In a robot's nose, a lidar on its pedestal must stand level between two upright sheet cheeks. Design what spans the gap. 200 a year.

Datum: lidar axis x = 0, y = 0; underside of the pedestal z = 0; mm.

- Cheeks: inner faces at x ±123. M4 screws come through them from outside at y ±30, z -15.
- Pedestal: ring, 100 outside and 80 inside, with four M4 threads in its foot on a 90 mm circle at 45 degrees. Screws enter from below.
- Mass on top: 1.4 kg, shocks of 3 g. Tilt spoils the map.
- Room: a computer's top at z -32, a wall at y 53.
- Dry, indoors.

Stiffness matters here, since 1.4 kg at 3 g is only 41 N. A flat 2 mm plate over the 246 mm gap would sag about 2.6 mm under that. With a rim bent down along each long side, 24 mm deep overall, the sag falls to under 0.02 mm.

So the bridge is a tray of 2 mm 5052, open below, laser-cut and bent four times. The short ends are bent down too, and lie against the cheeks. They carry clinch nuts at z -15, so the screws go in from outside with nothing to hold inside.

The rims stop short of the corners, which leaves each bend free and needs no welding. At 104 mm the tray is just wider than the pedestal and stays 1 mm off the wall in front. Its rims end 8 mm above the computer. Four 4.5 mm holes take the pedestal's screws from the open side.

CAD program (FreeCAD, mm):

```python
"""Lidar bridge. Tray between the head frame's cheeks, open side down; z = 0 is its top."""

import FreeCAD as App
import Part
from FreeCAD import Vector
from math import cos, radians, sin

SHEET = 2
HEAD_X = 125
HEAD_TOP = 652
BRIDGE_W, BRIDGE_H, BRIDGE_PITCH, BRIDGE_SCREW_Z = 104, 24, 60, 637
PEDESTAL_PCD = 90
CLEAR = {3: 3.4, 4: 4.5, 5: 5.5, 6: 6.6, 8: 9}
CLINCH = {3: (4.2, 6.3, 1.5), 4: (5.4, 7.9, 2), 5: (6.4, 8.7, 2)}  # shank, body, height
SIDES = (-1, 1)


def polar(r, angle):
    return r * cos(radians(angle)), r * sin(radians(angle))


def ring_of(pcd, count, start=0):
    return [polar(pcd / 2, start + 360 * k / count) for k in range(count)]


def pair(dx, at=(0, 0)):
    return [(at[0] + i * dx / 2, at[1]) for i in SIDES]


def pierce(shape, normal, points, d, reach=SHEET + 1):
    """Holes square to a plane, reach deep to both sides of it."""
    return shape.cut([Part.makeCylinder(d / 2, 2 * reach, p - normal * reach, normal) for p in points])


def block(half, reach, top, r):
    """Block from the tray's open side up to top, its two upper edges along y rounded by r."""
    box = Part.makeBox(2 * half, 2 * reach, top + BRIDGE_H, Vector(-half, -reach, -BRIDGE_H))
    edges = [e for e in box.Edges
             if abs(e.CenterOfMass.z - top) < 1e-6 and abs(abs(e.CenterOfMass.x) - half) < 1e-6]
    return box.makeFillet(r, edges)


def channel(half, reach):
    """Bent sheet along y, open side down, with the middle of its walls at x = -half and half."""
    outside = block(half + HALF, reach, 0, 2 * SHEET)
    inside = block(half - HALF, reach, -SHEET, SHEET)
    return outside.cut(inside)


HALF = SHEET / 2
PEDESTAL_SCREWS = ring_of(PEDESTAL_PCD, 4, 45)

end, rim = HEAD_X - SHEET - HALF, BRIDGE_W / 2 - HALF
ends = channel(end, rim - 7)
rims = channel(rim, end - 7).rotated(Vector(0, 0, 0), Vector(0, 0, 1), 90)
bridge = ends.fuse(rims).removeSplitter()

clinch_points = [Vector(0, y, z) for y, z in pair(BRIDGE_PITCH, (0, BRIDGE_SCREW_Z - HEAD_TOP))]
bridge = pierce(bridge, Vector(1, 0, 0), clinch_points, CLINCH[4][0], HEAD_X)
bridge = pierce(bridge, Vector(0, 0, 1), [Vector(x, y, 0) for x, y in PEDESTAL_SCREWS], CLEAR[4])

result = bridge
Part.show(result)
```
